This is the outermost covering of a transformer coil. It holds the last layer of wire down and separates the 230 V output winding from the earthed core.

- It goes on a finished coil of 60.9 x 90.8 mm with 17.3 mm corners, between bobbin flanges 44.6 mm apart.
- Wire and the tape margins at its ends must be covered from flange to flange, with no open seam.
- The core's outer legs stand 64 mm apart, beside the coil's long sides. The bobbin can shift 0.2 mm sideways, and at least 0.5 mm must then stay free.
- It must hold by itself until the whole unit is impregnated, and let the resin through to the wire.
- The coil may reach 130 C in service.
- Quantity: 30,000 a year, one to a transformer.

Between coil and core there is (64 - 60.9) / 2, or about 1.5 mm, a side, so the covering has to be thin. I use adhesive glass cloth tape, wound on at the coil winder. The adhesive holds it until the resin cures, the open weave lets resin in, and glass stands 130 C.

Three bands cover the full 44.6 mm. The middle one laps over the other two, so no seam opens onto the wire. The wrap is 0.35 mm thick, and 0.53 mm over a zone 17 mm wide that begins 15 mm above the lower flange.

At that thickest zone 1.0 mm stays free to each leg, or 0.8 mm with the bobbin pushed to one side. The tape follows the coil's rounded corners.

The model, in build123d:

```python
"""Outer wrap. Three bands of cloth tape; the middle one laps over the others."""

from math import ceil
from build123d import *

CORE_W = 96
WINDOW_H = CORE_W / 2
CORE_PLAY = 0.4
YOKE_SEAT = 0.3  # the flanges are thinner inside the windows
BOBBIN_H = WINDOW_H - CORE_PLAY + 2 * YOKE_SEAT
FLANGE_T = 1.8
TUBE_W, TUBE_L, TUBE_R = 35.2, 63, 1.2
PRIMARY = {"turns": 700, "wire": 0.5, "volts": 400, "amps": 0.7}  # 11 layers; 1.4 T in the core
SECONDARY = {"turns": 424, "wire": 0.63, "volts": 230, "amps": 1.09}  # 8 layers; 242 V unloaded, 226 V hot at full load
PRIMARY_OD, SECONDARY_OD = 0.566, 0.704  # the most over grade 2 enamel, IEC 60317
INNER_MARGIN, BARRIER_T, OUTER_MARGIN = 4.1, 0.3, 3.6  # together 8 of creepage between the windings
WRAP_T, LAP_T, LAP_FROM, LAP_W = 0.35, 0.18, 15, 17
BOW = 1.06  # the layers stand off the tube's flat sides
HEAD_SWELL, CORNER_SWELL = 1.08, 1.25  # they bulge further at the heads, where the leads cross, and round off at the corners
COIL_H = BOBBIN_H - 2 * FLANGE_T
PRIMARY_H, SECONDARY_H = COIL_H - 2 * INNER_MARGIN, COIL_H - 2 * OUTER_MARGIN
PRIMARY_BUILD = ceil(PRIMARY["turns"] / (PRIMARY_H // PRIMARY_OD)) * PRIMARY_OD * BOW
SECONDARY_BUILD = ceil(SECONDARY["turns"] / (SECONDARY_H // SECONDARY_OD)) * SECONDARY_OD * BOW
SECONDARY_FROM = PRIMARY_BUILD + BARRIER_T
WRAP_FROM = SECONDARY_FROM + SECONDARY_BUILD


def make_layer(start, build, height):
    """What is wound on the bobbin, from a distance off its tube."""
    with BuildPart() as layer:
        with BuildSketch():
            for off, mode in (start + build, Mode.ADD), (start, Mode.SUBTRACT):
                RectangleRounded(TUBE_W + 2 * off, TUBE_L + 2 * off * HEAD_SWELL, TUBE_R + off * CORNER_SWELL, mode=mode)
        extrude(amount=height)
    return layer.part


with BuildPart() as wrap:
    add(make_layer(WRAP_FROM, WRAP_T, COIL_H))
    with Locations((0, 0, LAP_FROM)):
        add(make_layer(WRAP_FROM, WRAP_T + LAP_T, LAP_W))

result = wrap.part
```
